One pin hinges the rudder of a small drone to its fin. Heights are along the hinge axis, from the aircraft's ground plane.

Fin and rudder are printed nylon. Their knuckles lie in three pairs, from 102.8 to 121.3, 169.8 to 186.2 and 258.8 to 277.3 mm, with 1.8 mm holes. The way for the pin is closed below 96 mm and open at the top. It goes in from above before the tailplane is fitted, and must come out again for a change of rudder.

The rudder swings 25° each way, often and in small steps. The servo can push on the rudder's horn with 50 N, near the middle pair. Expect rain. We build 60 aircraft a year, with one pin in each.

A straight wire does this, cut to length from 1.5 mm stainless spring steel 301. It doesn't rust, and it is stiff and straight enough to be pushed through six knuckles in a row.

In the 1.8 mm holes it has 0.3 mm of play. Printed holes are never quite in line over 175 mm, and the rudder must still turn freely.

If the middle pair takes the whole 50 N, one cut through the wire sees 50 / 1.77 mm² = 28 MPa, so strength doesn't set the size.

The length is 177 mm. From 101.5 to 278.5 mm it fills every knuckle and stands out by just over 1 mm at each end, clear of the bottom of its way. It has no head or bend, so it can be drawn out upward. A dab of glue at the end keeps it in.

The model, in build123d:

```python
"""Rudder wire. Its lower end is z = 0 here, and lies 101.5 mm above the ground plane in the aircraft."""

from build123d import *

DOOR_HINGES = (-32, 32)
AILERON_HINGES = (299, 422, 560, 700, 836)
WIRE_D = 1.5
KNUCKLE_L = 8
END_FLOAT = 2.5
RUDDER_HINGES = (112, 178, 268)
ELEVATOR_HINGES = (-195, -110, -30, 30, 110, 195)
ON_FLOOR = (Align.CENTER, Align.CENTER, Align.MIN)
WIRE_OUT = KNUCKLE_L + END_FLOAT  # beyond the first and the last station
HINGE_WIRES = {name: stations[-1] - stations[0] + 2 * WIRE_OUT for name, stations in (("aileron", AILERON_HINGES), ("elevator", ELEVATOR_HINGES), ("rudder", RUDDER_HINGES), ("door", DOOR_HINGES))}
length = HINGE_WIRES["rudder"]
d = WIRE_D

with BuildPart() as wire:
    Cylinder(d / 2, length, align=ON_FLOOR)

result = wire.part
```
